- Joins the lower edges of the two plates of a mower's wheel arm.
- Datum: the arm's pivot axis; x toward the wheel, y up.
- The plates are parallel, 35 mm apart inside, one 8 mm thick and one 3 mm.
- Their lower edges run straight from (-5, -20) to (101, -48), then steeply down toward (143, -123).
- A second strap, 3 mm thick, joins their upper edges from above the pivot to (132, -28).
- A round boss, 36 mm across, joins the plates at the pivot.
- A shock absorber's eye, 10 mm in radius, swings between the plates about (140, -84) and must stay free.
- Load: in a tight turn the ground pushes the tyre sideways with 265 N at (220, -251).
- Mud and stones strike it from below.
- 600 a year.

Side force on the tyre bends and twists the arm. Two loose plates would each bend alone, and this strap and the one along their upper edges make them work as a box. The shear that it passes on is small: 265 N over about 40 mm between the plates' middles is under 7 N per mm of length. The twist, 265 N x 185 mm = 49 N m in a box about 40 mm square, adds 15. Together that is about 7 MPa in a 3 mm strap.

So 3 mm S235 is enough, the same thickness as the thinner plate. The strap is 35 mm wide and sits between the plates, with its outer face along their edges. It starts beneath the pivot, where its inner face just touches the boss, and one bend of 46 degrees follows the corner.

On the steep leg the inner face passes 13.4 mm from the shock's axis, which leaves 3.4 mm beside the eye. One laser-cut blank with one fold does it all.

CAD program (FreeCAD, mm):

```python
"""Arm belly."""

import math
import FreeCAD as App
import Part
from FreeCAD import Vector

ARM_GAP = 35
STRAP_T = 3
ARM_EYE_R = 21
ARM_BELLY = [(101, -48), (143, -123), (156, -146)]


def polar(radius, degrees, about=(0, 0)):
    return (about[0] + radius * math.cos(math.radians(degrees)), about[1] + radius * math.sin(math.radians(degrees)))


def tangent(point, radius, turn, about=(0, 0)):
    """Where a line from the point touches the circle."""
    dx, dy = point[0] - about[0], point[1] - about[1]
    return polar(radius, math.degrees(math.atan2(dy, dx) + turn * math.acos(radius / math.hypot(dx, dy))), about)


ARM_UNDER = tangent(ARM_BELLY[0], ARM_EYE_R, -1)


def strap(start, corner, end, thickness=STRAP_T, radius=3):
    """Strap with one bend to the right, its skin along the given points and its thickness to their left."""
    way_in = (corner - start).normalize()
    way_out = (end - corner).normalize()
    n = Vector(way_in.y, -way_in.x, 0)
    m = Vector(way_out.y, -way_out.x, 0)
    middle = (n + m).normalize()

    back = radius * math.tan(way_in.getAngle(way_out) / 2)
    a = corner - way_in * back
    b = corner + way_out * back
    centre = a + n * radius

    profile = Part.Wire([
        Part.LineSegment(start, a).toShape(),
        Part.Arc(a, centre - middle * radius, b).toShape(),
        Part.LineSegment(b, end).toShape(),
        Part.LineSegment(end, end - m * thickness).toShape(),
        Part.LineSegment(end - m * thickness, b - m * thickness).toShape(),
        Part.Arc(b - m * thickness, centre - middle * (radius + thickness), a - n * thickness).toShape(),
        Part.LineSegment(a - n * thickness, start - n * thickness).toShape(),
        Part.LineSegment(start - n * thickness, start).toShape(),
    ])
    return Part.Face(profile).extrude(Vector(0, 0, ARM_GAP))


under, bend, tip = [Vector(x, y, -ARM_GAP / 2) for x, y in (ARM_UNDER, ARM_BELLY[0], ARM_BELLY[1])]
belly = strap(under, bend, bend + (tip - bend) * 0.92)

result = belly
Part.show(result)
```
